A driverless pallet truck needs a low rail round its nose and flanks that meets racks and posts before the bodywork does; 150 are needed a year. With x forward and y from the centre line, the body has a nose arc of 1,109 mm radius about x = 0, y = 0, corner arcs of 290 mm about x = 812, y = ±110, and straight flanks at y = ±400 that need cover back to x = 195, while ten support plates offer their undersides 48 mm above the floor, reaching 23 to 26 mm beyond the body, at x = 230, 500 and 770 on each flank and at 115 and 380 mm round the body on each side of the nose's middle. The truck can push the nose against an obstacle with 2.8 kN, a 100 kg person may stand on the rail, and 15 mm must stay free above the floor. Soft push-on caps will cover the rail's two ends.

The rail has to follow three arcs and bridge the gaps between supports. I choose S355 tube, 30 mm outside with a 2.5 mm wall, rolled in one length. A solid bar of that diameter would weigh over three times as much.

The axis lies 20 mm outside the body, so 5 mm of air remains behind the tube at the nose. The bend radii become 1,129 and 310 mm. At 33 mm above the floor the tube touches the supports at 48 mm and clears the floor by 18 mm.

The longest gap at the nose is about 282 mm along the tube. With 2.8 kN in its middle the stress is 2,800 x 282 / 4 / 1,372 = 144 MPa, well under the 355 MPa yield. Both ends are cut square at x = 195 for their caps.

The model, in build123d:

```python
"""Bumper; z = 0 is the tube's axis, 33 above the floor."""

import math
from build123d import *

SIDES = (-1, 1)
X = Vector(1, 0, 0)


def sin(degrees):
    return math.sin(math.radians(degrees))


def cos(degrees):
    return math.cos(math.radians(degrees))


HALF = 400
SEAM_X = 812
SKIRT_CORNER = 290
SKIRT_KNEE = Vector(SEAM_X, HALF - SKIRT_CORNER)
SKIRT_FRONT = SKIRT_KNEE.length + SKIRT_CORNER
SKIRT_TURN = math.degrees(math.atan2(SKIRT_KNEE.Y, SKIRT_KNEE.X))
SKIRT_BOW = SKIRT_FRONT * math.radians(SKIRT_TURN)
SKIRT_END = SKIRT_BOW + SKIRT_CORNER * math.radians(90 - SKIRT_TURN)
BUMPER_D = 30
BUMPER_WALL = 2.5
BUMPER_OUT = 20
BUMPER_X = 195


def round_skirt(s, out=0):
    """The point and the outward normal at s round the skirt from the middle of the nose."""
    bowed = abs(s) <= SKIRT_BOW
    angle = math.degrees(abs(s) / SKIRT_FRONT) if bowed else SKIRT_TURN + math.degrees((abs(s) - SKIRT_BOW) / SKIRT_CORNER)
    normal = Vector(cos(angle), sin(angle))
    point = normal * (SKIRT_FRONT + out) if bowed else SKIRT_KNEE + normal * (SKIRT_CORNER + out)
    return [Vector(v.X, math.copysign(v.Y, s)) for v in (point, normal)]


def skirt_arcs(out):
    """The skirt's three arcs in plan, from right to left."""
    stops = (-SKIRT_END, -SKIRT_BOW, SKIRT_BOW, SKIRT_END)
    return [Edge.make_three_point_arc(*(round_skirt(s, out)[0] for s in (a, (a + b) / 2, b))) for a, b in zip(stops, stops[1:])]


with BuildPart() as bumper:
    arcs = skirt_arcs(BUMPER_OUT)
    start, end = (Vector(BUMPER_X, s * (HALF + BUMPER_OUT)) for s in SIDES)
    path = Wire([Edge.make_line(start, arcs[0] @ 0), *arcs, Edge.make_line(arcs[-1] @ 1, end)])
    with BuildSketch(Plane(start, z_dir=X)):
        Circle(BUMPER_D / 2)
        Circle(BUMPER_D / 2 - BUMPER_WALL, mode=Mode.SUBTRACT)
    sweep(path=path)

result = bumper.part
```
